Four pull lines of a prosthetic hand cross the wrist high above its hinge. A bridge on the back of the hand has to hold them there.

Datum: the middle of the seat plane; Y across the hand, Z up.
- Two flat seats at Y = +21.2 and -21.2 mm, each about 10 mm across, with an M3 thread in its middle.
- Braided lines of 0.8 mm pass at Y = ±4.3, Z = 9 and at Y = ±13, Z = 6.
- They rise from the front at about 18 degrees. At the rear they leave up to 34 degrees downward when the wrist is bent.
- They press down with up to 240 N, all of it from one line if a finger jams.
- The lines slide at every grasp, half a million times, and mustn't fray.
- It sits outside, near sleeves and cuffs.
- Quantity: 200 a year.

Fraying decides the shape of the eyes. Each has a 1.8 mm throat that opens both ways on a 5 mm radius, so a line never bends over an edge. Drilling can't make that form, and 200 a year don't pay for a mould, so the arch is sintered in PA12.

The body is half an elliptical ring, 52 mm wide and 13.5 high. It narrows from 10 mm long at the seats to about 6 at the top, with rounded edges that don't catch a sleeve. As a beam on its two screws, with the whole 240 N at an inner eye, it bends with about 2.4 N m. The section there is 9 mm high and some 7.5 long, which gives about 25 MPa, half of PA12's yield.

Pockets of 6.2 mm sink the screw heads into the flanks and leave feet 2.2 mm thick. The holes are 3.4 mm. Nothing else locates the arch, so it can shift 0.2 mm before the screws are tight.

The part in build123d (millimetres):

```python
"""Arch."""

import math
from build123d import *

TUNNEL_D = 1.8
LINE_BEND = 5  # radius of every lip that a line slides over
M3_CLEAR = 3.4
M3_HEAD_ROOM = 6.2
ARCH_Z = 23
ARCH_L = 10
ARCH_TOP_L = 6
ARCH_OUT, ARCH_IN = (26, 13.5), (15.5, 4.5)
ARCH_SCREW_Y = 21.2
ARCH_FOOT_T = 2.2
ARCH_EYES = [(13, 29), (4.3, 32), (-4.3, 32), (-13, 29)]
ON_BASE = (Align.CENTER, Align.CENTER, Align.MIN)


def outline(*corners):
    with BuildSketch() as sketch:
        Polygon(*corners, align=None)
    return sketch.sketch


def across(sketch, y0, y1):
    """A sketch in X and Z, drawn out from y0 to y1."""
    with BuildPart() as prism:
        extrude(sketch.moved(Plane.XZ.offset(-y0).location), y1 - y0, dir=(0, 1, 0))
    return prism.part


def eye(reach):
    """A line's eye along X, bell-mouthed both ways."""
    flare = TUNNEL_D / 2 + LINE_BEND - math.sqrt(LINE_BEND ** 2 - reach ** 2)
    with BuildPart() as hole:
        with BuildSketch(Plane.XZ):
            with BuildLine():
                lip = ThreePointArc((-reach, flare), (0, TUNNEL_D / 2), (reach, flare))
                Polyline(lip @ 0, (-reach, 0), (reach, 0), lip @ 1)
            make_face()
        revolve(axis=Axis.X)
    return hole.part


with BuildPart() as arch:
    with BuildSketch(Plane.YZ):
        Ellipse(*ARCH_OUT)
        Ellipse(*ARCH_IN, mode=Mode.SUBTRACT)
    extrude(amount=ARCH_L / 2, both=True)
    add(across(outline((-ARCH_L / 2, 0), (ARCH_L / 2, 0), (ARCH_TOP_L / 2, ARCH_OUT[1] + 1), (-ARCH_TOP_L / 2, ARCH_OUT[1] + 1)), -30, 30), mode=Mode.INTERSECT)
    fillet([e for e in arch.edges() if e.bounding_box().max.Z > 5 and abs(e.center().X) > 2], 1)
    for side in (1, -1):
        with Locations((0, side * ARCH_SCREW_Y, ARCH_FOOT_T)):
            Cylinder(M3_HEAD_ROOM / 2, 20, align=ON_BASE, mode=Mode.SUBTRACT)
            Cylinder(M3_CLEAR / 2, 10, mode=Mode.SUBTRACT)
    for y, z in ARCH_EYES:
        add(Pos(0, y, z - ARCH_Z) * eye(LINE_BEND - 0.3), mode=Mode.SUBTRACT)

result = arch.part
```
